A 9.5 kg battery drops into the tail of a spraying drone between two of these, one each side. They steer it, carry its weight and give its latches a hold. Datum: top of the 3 mm deck, and the aircraft's centreline.

- Deck: its opening ends 141 mm from the centreline. An M5 thread lies at 148.4 mm and an M3 at 168.
- Pack: its side is at 122 mm. Two upright rails on it leave a groove 34.8 mm wide. Its shoulder must come to rest at +46 mm. Its lead-in finds a guide from 6 mm off.
- Latch: a hook 16 mm wide springs out 3.6 mm, between +20 and +29.7 mm.
- A lower plate lies at -69 mm.

The guides are set round a pack at assembly. At 3 g each takes 140 N, down on its top or up under the hook. Wet, up to 60 °C. 2,000 a year.

The pack slides on this part at every battery change, and flange, wall, ribs and latch window can all come from one mould. I choose glass-filled nylon, parted under the flange, with a slide for the window.

A flange 3.5 mm thick lies on the deck. From its inner edge a wall, 3.5 mm thick at the flange, runs up to +46 mm, where the pack's shoulder rests, and down through the opening to -66 mm. That gives 112 mm of guidance. At the flange the wall is 34 mm wide in the 34.8 mm groove and stands 0.5 mm off the pack's side. Draft thins it to 2.45 mm at its top and 2 mm at its foot, where it is 32.5 mm wide and stands 1.25 mm off.

Two tapering ribs above and two below brace the wall against the flange. The lower ones end 1 mm inside the deck's edge.

The window is 18 mm wide, and its upper edge at +30 mm leaves the hook 0.3 mm. The M5 screw has a 6.5 mm hole and the M3 screw one of 3.4 mm, so the guide can settle by 0.2 mm each way against the pack before it is tightened.

The model, in build123d:

```python
"""Battery guide."""

import math
from build123d import *

UP = (0, 0, 1)
SIDES = (1, -1)
CLEAR = {2.5: 2.9, 3: 3.4, 4: 4.5, 5: 5.5, 6: 6.6, 10: 10.5}  # ISO 273 medium; M10 is close
ARM_Z = 510
BEAM_H = 66
PLATE_T = 3
FRAME_X = 142
FRAME_LOW, FRAME_TOP = ARM_Z - BEAM_H / 2, ARM_Z + BEAM_H / 2
BELLY_Z, DECK_Z = FRAME_LOW - PLATE_T, FRAME_TOP + PLATE_T
LEG_BEND_R = 60
LEG_SPLAY, LEG_RAKE = 16, 27.7
FOOT_D = 50
SKID_X, SKID_Z = (645 - FOOT_D) / 2, FOOT_D / 2
BEND_Y = (820 - FOOT_D) / 2 - LEG_BEND_R
SOCKET_SCREW = 23
BATTERY_SHOULDER = 592
GUIDE_W, GUIDE_LOW, GUIDE_FACE, GUIDE_T, GUIDE_END, GUIDE_SCREW_X = 34, 480, 122.5, 3.5, 176, 168
LATCH_W = 16
HOOK_Z = (-26, -16.3)


def sin(degrees):
    return math.sin(math.radians(degrees))


def cos(degrees):
    return math.cos(math.radians(degrees))


def rod(at, along, d, length, end_d=None):
    plane = Plane(origin=at, z_dir=along)
    return Solid.make_cone(d / 2, end_d / 2, length, plane) if end_d else Solid.make_cylinder(d / 2, length, plane)


def slab(xs, ys, zs):
    return Solid.make_box(*(abs(b - a) for a, b in (xs, ys, zs)), Plane((min(xs), min(ys), min(zs))))


def cut(*tools):
    add(list(tools), mode=Mode.SUBTRACT)


LEG_KNEE = Vector(BEND_Y + LEG_BEND_R * cos(LEG_RAKE), LEG_BEND_R * (1 + sin(LEG_RAKE)))
LEG_UP = Vector(-sin(LEG_RAKE), cos(LEG_RAKE))


def leg_plane(sx, sy):
    """The plane of a leg: x along the skid toward its end, y up the splay."""
    along, up = Vector(0, sy, 0), Vector(-sx * sin(LEG_SPLAY), 0, cos(LEG_SPLAY))
    return Plane(origin=(sx * SKID_X, 0, SKID_Z), x_dir=along, z_dir=along.cross(up))


def leg_run(z):
    """How far up the straight of a leg a height lies."""
    return ((z - SKID_Z) / cos(LEG_SPLAY) - LEG_KNEE.Y) / LEG_UP.Y


def on_leg(sx, sy, z, toward):
    """A plane square to a leg at a height, its x turned toward a direction."""
    plane = leg_plane(sx, sy)
    at, up = plane.from_local_coords(LEG_KNEE + LEG_UP * leg_run(z)), plane.x_dir * LEG_UP.X + plane.y_dir * LEG_UP.Y
    return Plane(origin=at, x_dir=Vector(toward) - up * up.dot(Vector(toward)), z_dir=up)


LEG_TOP = on_leg(1, 1, BELLY_Z, UP)
LEG_SCREWS = sorted(tuple(LEG_TOP.from_local_coords((0, side * SOCKET_SCREW, 0)))[:2] for side in SIDES)


def rib_between(low, high):
    """A drafted rib between two rectangles (x0, x1, y, half thickness, z)."""
    return Solid.make_loft([Wire.make_polygon([(x0, y - t, z), (x1, y - t, z), (x1, y + t, z), (x0, y + t, z)]) for x0, x1, y, t, z in (low, high)], ruled=True)


GUIDE_HOLES = [(LEG_SCREWS[0][0], 0, 6.5), (GUIDE_SCREW_X, 0, CLEAR[3])]


def latch_window():
    """The battery's hook springs out under its upper edge."""
    low, high = (BATTERY_SHOULDER + z - DECK_Z for z in HOOK_Z)
    return slab((GUIDE_FACE - 40, GUIDE_FACE + GUIDE_T + 1), (-LATCH_W / 2 - 1, LATCH_W / 2 + 1), (low - 2, high + 0.3))


top, low = BATTERY_SHOULDER - DECK_Z, GUIDE_LOW - DECK_Z
with BuildPart() as guide:
    add(rib_between((GUIDE_FACE, GUIDE_END, 0, GUIDE_W / 2, 0), (GUIDE_FACE + 0.04, GUIDE_END - 0.2, 0, GUIDE_W / 2 - 0.04, GUIDE_T)))
    for z, reach in ((top, GUIDE_END - 12), (low, FRAME_X - 2)):
        less = abs(z) * 0.04 / GUIDE_T
        add(rib_between((GUIDE_FACE, GUIDE_FACE + GUIDE_T, 0, GUIDE_W / 2, 0), (GUIDE_FACE + less, GUIDE_FACE + GUIDE_T - less, 0, GUIDE_W / 2 - less, z)))
        add([rib_between((GUIDE_FACE + 2, reach, side * 12, 1.5, 0), (GUIDE_FACE + 2, GUIDE_FACE + 9, side * 12, 1.5 - less, z)) for side in SIDES])
    cut(latch_window(), *(rod((x, y, 0), UP, d, GUIDE_T) for x, y, d in GUIDE_HOLES))

result = guide.part
```
